This plate parts an instrument's process chamber from its electronics. Positions are (x, z) in mm from the housing's rear, on the bench.
- Base top z 37.5; rear panel x 3, with the transport knob parked through it at z 220; front column x 350.5; cover above z 441.
- Chamber side: table rail, 260 long, centred (220, 76); gantry plate, x 172-180, z 235-440; door pivot (80, 168), stop (257, 263), spring (120, 425); splash guard, z 139; cable tie mount (45, 190).
- Bay side: motor bracket (331, 105); controller, 180 x 130, centred (225, 320); cover post (340, 306); 15 cable tie mounts.
- Through the plate: a 12 x 24 nut block at z 105, moving between stops from x 64 to 274, with the heater's wires under it at z 87-90; sensors (20, 76), (255, 168); lock (295, 168); wires (45, 230), (152, 412), (202, 412).
- Piercing foil pulls gantry from rail with 170 N; the lock takes 188 N.
- 230 V mains enters the bay. The rear panel is earthed; its screws, with toothed washers, earth this plate.
- Two people carry the instrument. Ethanol wiping, ultraviolet light. 300 a year.

Rail, gantry, door and drive all take their position from this plate, so I mill it from one piece of 8 mm 6061-T6 and anodise it. The anodic film insulates, so the M4 threads in the rear edge are masked and stay bare: through them the rear panel's screws earth the plate. Before cut-outs it weighs 347 x 402.5 x 8 mm x 2.7 g/cm³ = 3.0 kg; steel would weigh 8.8 kg, and the instrument is carried.

The 8 mm thickness leaves 2 mm on each side of the M4 threads in the lower and rear edges. Two 4 mm dowels locate the plate on the base and two more locate the gantry; screws only clamp.

The nut block passes through a slot 210 mm long. Its ends are the slide's stops: 198 mm of travel plus the 12 mm block. Corners of 6 mm radius suit the cutter. The slot is 42 mm high, which leaves (42 - 24) / 2 = 9 mm under the block for the heater's wires.

The lock screws into a 10 mm hole, where 188 N gives 188 / (10 x 8) = 2.4 MPa on average. Three 30 mm holes pass the other wires; two of them lie just before and behind the gantry.

The model, in build123d:

```python
"""Left wall."""

from math import cos, radians, sin
from build123d import *

X, Y, Z = Vector(1, 0, 0), Vector(0, 1, 0), Vector(0, 0, 1)
CUT = Mode.SUBTRACT
UP = (Align.CENTER, Align.CENTER, Align.MIN)
PITCH = {3: 0.5, 4: 0.7, 5: 0.8, 6: 1, 8: 1, 10: 1}  # M8 and M10 are fine
CLEAR = {3: 3.4, 4: 4.5, 5: 5.5, 6: 6.6}
HEAD_ROOM = {3: 6, 4: 7.5}
SHEET = 1.5
FLOOR = 24
SEAM_SCREWS = (340, 306), (313, 400)  # left, right
PLATE = 8
BASE_T = 12
WALL_TOP = 440
DOWEL, DOWEL_SEAT, DOWEL_SLIP = (4, 16), 3.98, 4.02
BASE_Z = FLOOR + SHEET + BASE_T
MID, CHAMBER = 64, 363
LEFT, RIGHT = MID - CHAMBER / 2, MID + CHAMBER / 2
WALL_FRONT = 350
GANTRY_X = 180
SHELF_Z = 168
GUARD_X = (55, 319)
GUARD_Z = (129, 144)
CABLE_HOLES = [(152, 412), (202, 412), (45, 230)]
CABLE_HOLE_D = 30
BOARD_AT = (225, 320)
BOARD = (180, 130)
BOARD_OFF = 10
RAIL_PITCH = 40
SCREW_OFF = 24
BLOCK_T = 12
SLOT_W = 42
TABLE_TRAVEL = 198
LIFT_TRAVEL = 103
MAGNET_TRAVEL = 34
TABLE_RAIL_Z, TABLE_CARRIAGE_X, LIFT_RAILS, LIFT_CARRIAGE_Z, MAGNET_CARRIAGE_X = 76, 320, 80, 402, 97
DECK_Z = 52
HOT_WELLS = (244, 232)
NOZZLE_X, NOZZLE_Z = HOT_WELLS[-1], 233
BAR_X = (-28, 18)
TOP_Z = 187
DRIVE_X = -14
CARRIER_BACK = 75
PIVOT = Vector(80, 168)
DOOR_SWING = 23
CHEEK_T = 5
ARM_T = 4
ARM_W = 26
ARM_OFF = 4
CHEEK_Y = CHAMBER / 2 - ARM_OFF - ARM_T - CHEEK_T  # inner faces, from the middle
LOCK_X = 295
REED_X = 255
SPRING_HIGH = Vector(120, 425)
ARM_TIES = (276, 195, 112)
CHEEK_TIE = (340, 250)
LAMP_Z = 305


def way(angle):
    return Vector(cos(radians(angle)), sin(radians(angle)))


def facing(normal, points):
    return [Location(Plane(p, z_dir=normal)) for p in points]


def grid(place, xs, ys, z=0):
    return [place * Pos(x, y, z) for x in xs for y in ys]


def both(v):
    return -v, v


def on_walls(x, z, inward=0):
    """A place on each wall's inner face, z toward the chamber."""
    return facing(Y, [(x, LEFT + inward, z)]) + facing(-Y, [(x, RIGHT - inward, z)])


def flipped(places, z=0):
    return [p * Pos(0, 0, z) * Rot(180, 0, 0) for p in places]


def lifted(places, z):
    return [p * Pos(0, 0, z) for p in places]


HEAD = Pos(NOZZLE_X, MID, NOZZLE_Z)
CONTROLLER = Plane((BOARD_AT[0], LEFT - PLATE - BOARD_OFF, BOARD_AT[1]), x_dir=X, z_dir=-Y).location
BOARD_HOLES = grid(Pos(), both(BOARD[0] / 2 - 5) + (0,), both(BOARD[1] / 2 - 5))
DRIVES = [(Plane((335, LEFT - PLATE, 105), x_dir=-X, z_dir=-Y).location, 61, TABLE_TRAVEL),
          (Plane((GANTRY_X - PLATE, MID, 385), x_dir=-Z, z_dir=-X).location, 25, LIFT_TRAVEL),
          (Pos(62, MID + 40, SHELF_Z + PLATE), 28, MAGNET_TRAVEL)]
MOUNTS = [at * Pos(0, 0, SCREW_OFF) * Rot(0, 90, 0) for at, _, _ in DRIVES]
MOUNT_FEET = facing(X, [(SCREW_OFF, y, PLATE / 2) for y in both(8)])
SENSORS = (facing(-Y, [(20, LEFT - PLATE, TABLE_RAIL_Z)]) + facing(-X, [(GANTRY_X - PLATE, MID - 45, 414)])
           + [Pos(CARRIER_BACK + 3, MID - 40, SHELF_Z + PLATE), HEAD * Pos(DRIVE_X, -50, TOP_Z + PLATE)])
RAILS = {"Table": ([Plane((220, y, TABLE_RAIL_Z), x_dir=X, z_dir=n).location for y, n in ((LEFT, Y), (RIGHT, -Y))], 260, TABLE_CARRIAGE_X - 220),
         "Lift": ([Plane((GANTRY_X, MID + y, 315), x_dir=Z, z_dir=X).location for y in both(LIFT_RAILS)], 240, LIFT_CARRIAGE_Z - 315),
         "Magnet": ([Plane((115, MID, SHELF_Z), x_dir=X, z_dir=-Z).location], 110, MAGNET_CARRIAGE_X - 115)}


def rail_holes(length):
    count = (length - 12) // RAIL_PITCH + 1
    return [Pos((k - (count - 1) / 2) * RAIL_PITCH, 0, 0) for k in range(count)]


RAIL_BOLTS = {k: [at * b for at in seats for b in rail_holes(length)] for k, (seats, length, _) in RAILS.items()}
MOUNT_BOLTS = [[at * b for b in MOUNT_FEET] for at in MOUNTS]
WALL_BOLTS = facing(-Z, [(x, LEFT - PLATE / 2, BASE_Z) for x in (60, 200, 320)])
GANTRY_BOLTS = [flipped([p for z in (250, 340, 425) for p in on_walls(GANTRY_X - PLATE / 2, z)[k:k + 1]]) for k in (0, 1)]
REAR_BOLTS = [facing(-X, [(2 * SHEET, y, z) for z in (150, 290)]) for y in (LEFT - PLATE / 2, RIGHT + PLATE / 2)] + [facing(-X, [(2 * SHEET, y, BASE_Z - 6) for y in (-190, MID)])]
EAVE_BOLTS = facing(-X, [(2 * SHEET, y, WALL_TOP - 8) for y in (LEFT - PLATE / 2, RIGHT + PLATE / 2)])
KNOB_PARK = facing(-X, [(2 * SHEET, LEFT - PLATE / 2, 220)])
WALL_PINS = facing(-Z, [(x, LEFT - PLATE / 2, BASE_Z) for x in (80, 300)])
GANTRY_PINS = [flipped([on_walls(GANTRY_X - PLATE / 2, z)[k] for z in (275, 400)]) for k in (0, 1)]
GUARDS = [Pos(sum(GUARD_X) / 2, y) * Rot(0, 0, a) for y, a in ((LEFT, 0), (RIGHT, 180))]
GUARD_HOLES = facing(Y, [(x, 0, GUARD_Z[1] - 5) for x in (-112, 0, 112)])
GUARD_BOLTS = [at * p for at in GUARDS for p in GUARD_HOLES]
POST = facing(-Y, [(SEAM_SCREWS[0][0], LEFT - PLATE, SEAM_SCREWS[0][1])])
STANDOFFS = [CONTROLLER * p * Pos(0, 0, -BOARD_OFF) for p in BOARD_HOLES]
PIVOTS = on_walls(*tuple(PIVOT)[:2])
BUFFERS = on_walls(*tuple(PIVOT + way(DOOR_SWING) * 200 + way(DOOR_SWING + 90) * (ARM_W / 2 + 5))[:2])
HIGH_POSTS = on_walls(*tuple(SPRING_HIGH)[:2])
LOCK, REED = (facing(-Y, [(x, LEFT - PLATE, PIVOT.Y)]) for x in (LOCK_X, REED_X))
GROMMETS = facing(-Y, [(x, LEFT - PLATE, z) for x, z in CABLE_HOLES])


def block(xs, ys, zs, mode=Mode.ADD):
    with Locations((min(xs), min(ys), min(zs))):
        Box(*(abs(b - a) for a, b in (xs, ys, zs)), align=Align.MIN, mode=mode)


def rounds(places, d, z0, z1, mode=Mode.ADD):
    with Locations(*lifted(places, min(z0, z1))):
        Cylinder(d / 2, abs(z1 - z0), align=UP, mode=mode)


def bore(places, d, z0, z1):
    rounds(places, d, z0, z1, CUT)


def tapped(places, d, depth):
    """Blind threads; the drill goes on past them."""
    bore(places, d, 0, -depth)
    bore(places, d - PITCH[d], 0, -depth - 3 * PITCH[d])


def dowelled(places):
    bore(places, DOWEL_SLIP, 0, -DOWEL[1] / 2 - 2)


def tie_places(*hosts):
    return [at for host, at in TIES.values() if host in hosts]


def counterbored(places, d, grip, thickness=PLATE):
    bore(places, CLEAR[d], 0, thickness)
    bore(places, HEAD_ROOM[d], grip, thickness)


def drive_slot(k):
    """The nut block's way through its plate; the slot's ends are the slide's stops."""
    at, near, travel = DRIVES[k]
    with BuildPart() as slot:
        with BuildSketch(Plane(at * Pos(near + (travel + BLOCK_T) / 2, 0, 0))):
            RectangleRounded(travel + BLOCK_T, SLOT_W, 6)
        extrude(amount=-PLATE)
    add(slot.part, mode=CUT)
    counterbored(MOUNT_BOLTS[k], 4, 3.6)
    bore(SENSORS[k:k + 1], 8, 0, -PLATE)


def wall_holes(k):
    """What the left (0) and the right (1) wall both carry."""
    counterbored(GANTRY_BOLTS[k], 4, 3.6)
    tapped(REAR_BOLTS[k] + EAVE_BOLTS[k:k + 1], 4, 10)
    bore(GANTRY_PINS[k], DOWEL_SEAT, 0, PLATE)
    bore(RAIL_BOLTS["Table"] + GUARD_BOLTS, 3, 0, -PLATE)
    bore(PIVOTS, 6, 0, -PLATE)
    bore(BUFFERS, 5, 0, -PLATE)
    bore(HIGH_POSTS, 4, 0, -PLATE)


def tie(host, at, normal, along):
    return host, Plane(at, x_dir=along, z_dir=normal).location


def in_bay(x, z, along):
    return tie("Left wall-1", (x, LEFT - PLATE, z), -Y, along)


TIES = {  # the piece that each tie mount is screwed to, and its place, x along the wires
    "mains1": tie("Rear panel-1", (2 * SHEET, -207, 95), X, Z), "mains2": tie("Base-1", (62, -207, BASE_Z), Z, X),
    "dc1": tie("Base-1", (62, -164, BASE_Z), Z, X), "dc2": in_bay(25, 140, Z), "dc3": in_bay(90, 180, X), "dc4": in_bay(153, 218, Z),
    "table1": in_bay(52, 112, Z), "table2": in_bay(120, 138, X), "table3": in_bay(245, 138, X), "table4": in_bay(322, 165, Z), "table5": in_bay(300, 225, Z),
    "lift": tie("Gantry-1", (GANTRY_X - PLATE, -55, 412), -X, Y), "magnet1": tie("Gantry-1", (GANTRY_X - PLATE, -70, 360), -X, Z),
    "magnet2": tie("Gantry-1", (GANTRY_X - PLATE, -10, 245), -X, Z), "magnet3": tie("Shelf-1", (120, 5, SHELF_Z + PLATE), Z, X),
    "pump0": tie("Gantry-1", (GANTRY_X, -96, 385), X, Z), "pump1": tie("Gantry-1", (GANTRY_X, -96, 350), X, Z), "pump2": tie("Head plate-1", (NOZZLE_X + BAR_X[0] - PLATE, -48, 390), -X, Z),
    "pump3": tie("Motor bar-1", (215, -22, NOZZLE_Z + TOP_Z + PLATE), Z, Y),
    "heater1": tie("Table-1", (250, -45, DECK_Z), Z, Y), "heater2": in_bay(182, 232, Z), "door": in_bay(250, 222, Z),
    "uv1": tie("Reflector-1", (374, -35, LAMP_Z), Z, Y), "uv2": tie("Door cheek-1", (CHEEK_TIE[0], MID - CHEEK_Y, CHEEK_TIE[1]), Y, Z),
    **{f"uv{k}": tie("Door arm-1", (x, LEFT + ARM_OFF + ARM_T, PIVOT.Y), Y, X) for k, x in enumerate(ARM_TIES, 3)},
    "uv6": tie("Left wall-1", (45, LEFT, 190), Y, Z), "uv7": in_bay(95, 300, X), "rear1": in_bay(95, 335, X), "rear2": in_bay(45, 320, X),
    "panel": in_bay(338, 385, X), "card": in_bay(338, 235, X)}

with BuildPart() as wall:
    block((2 * SHEET, WALL_FRONT), (LEFT - PLATE, LEFT), (BASE_Z, WALL_TOP))
    wall_holes(0)
    drive_slot(0)
    tapped(WALL_BOLTS + KNOB_PARK, 4, 10)
    dowelled(WALL_PINS)
    counterbored(flipped(POST), 4, 3.6)
    bore(STANDOFFS + tie_places("Left wall-1"), 3, 0, -PLATE)
    bore(LOCK, 10, 0, -PLATE)
    bore(REED, 8, 0, -PLATE)
    bore(GROMMETS, CABLE_HOLE_D, 0, -PLATE)

result = wall.part
```
